- Part of a lab robot's sealed keypad: it carries the printed film above the switch board and joins the two.
- Datum: the board's centre, x along it, y up, in mm. Board and spacer share a bed of 122.8 x 17.4 mm.
- Switches: at (-52, 5.2), (-52, -5.2), (-32, 0), (-22.5, 0), (19, 0) and (49.5, 0). Bodies are 5.2 mm square; stems end 2 mm above the board and travel 0.25 mm.
- Film: raised keys, hollow by 0.5 mm underneath. The first four are triangles pointing up, down, left and right, 10.6 mm wide, from 2.2 mm behind the switch to 4.8 mm ahead. The other two are 14 mm squares.
- Lamps: 4.5 mm right of and above the centres of the square keys.
- An untouched key must not rest on its stem. Fingers press with up to 6 N.
- 5 to 40 °C, behind the film. 400 a year.

The thickness decides whether the keys work. The film's hollow adds 0.5 mm, so a 1.5 mm spacer would leave the keys lying on the 2 mm stems. At 1.8 mm, including the adhesive on both faces, there is 1.8 + 0.5 - 2 = 0.3 mm of free movement before the switch is felt.

The outline is 122 x 17 mm, which drops into the bed with at least 0.2 mm to spare all round. Each key has its own window, so the film is held down between neighbours and one press doesn't move the next key. Triangles get 14 x 11 mm, squares 16 x 14 mm, and the latter also clear the lamps.

The up and down keys reach past the spacer's edge, so their windows are open notches with a 3 mm bridge between them. Along the other windows 1.5 mm strips remain, enough to keep the spacer in one piece.

I laser-cut it from PET sheet. That needs no tool, and the corners are rounded to 2 mm.

CAD program (build123d, mm):

```python
"""Keypad spacer. It carries the film round each key; its thickness includes its two adhesive faces."""

from build123d import *

ARROWS = [(-52, 5.2, 0), (-52, -5.2, 180), (-32, 0, 90), (-22.5, 0, -90)]
SQUARES = [(19, 0), (49.5, 0)]
SQUARE = 14
KEY_BOARD = (122, 17, 1)
SPACER_T = 1.8
CUT = Mode.SUBTRACT


def about(middle, size):
    return middle - size / 2, middle + size / 2


def outline(*corners):
    """A face through corners (u, v) or (u, v, radius)."""
    with BuildSketch(mode=Mode.PRIVATE) as sketch:
        points = [corner[:2] for corner in corners]
        clockwise = Face(Wire.make_polygon(points)).normal_at().Z < 0
        Polygon(points[::-1] if clockwise else points, align=None)
        for u, v, radius in (corner for corner in corners if len(corner) == 3):
            fillet(sketch.vertices().sort_by_distance((u, v, 0))[0], radius)
    return sketch.sketch


def panel(u, v, radius):
    return outline((u[0], v[0], radius), (u[1], v[0], radius), (u[1], v[1], radius), (u[0], v[1], radius))


def prism(face, span, plane=Plane.XY, taper=0, mode=Mode.ADD):
    return extrude(plane.offset(span[0]) * face, span[1] - span[0], taper=taper, mode=mode)


def make_card(size):
    """A plate of that length, width and thickness, with its corners rounded to 2 mm."""
    with BuildPart() as card:
        prism(panel(about(0, size[0]), about(0, size[1]), 2), (0, size[2]))
    return card.part


with BuildPart() as spacer:
    add(make_card((*KEY_BOARD[:2], SPACER_T)))
    with BuildSketch():
        with Locations(*[Pos(x, y) * Rot(0, 0, turn) * Pos(0, 1.8) for x, y, turn in ARROWS]):
            RectangleRounded(SQUARE, 11, 2)
        with Locations(*SQUARES):
            RectangleRounded(SQUARE + 2, SQUARE, 2)
    extrude(amount=SPACER_T, mode=CUT)

result = spacer.part
```
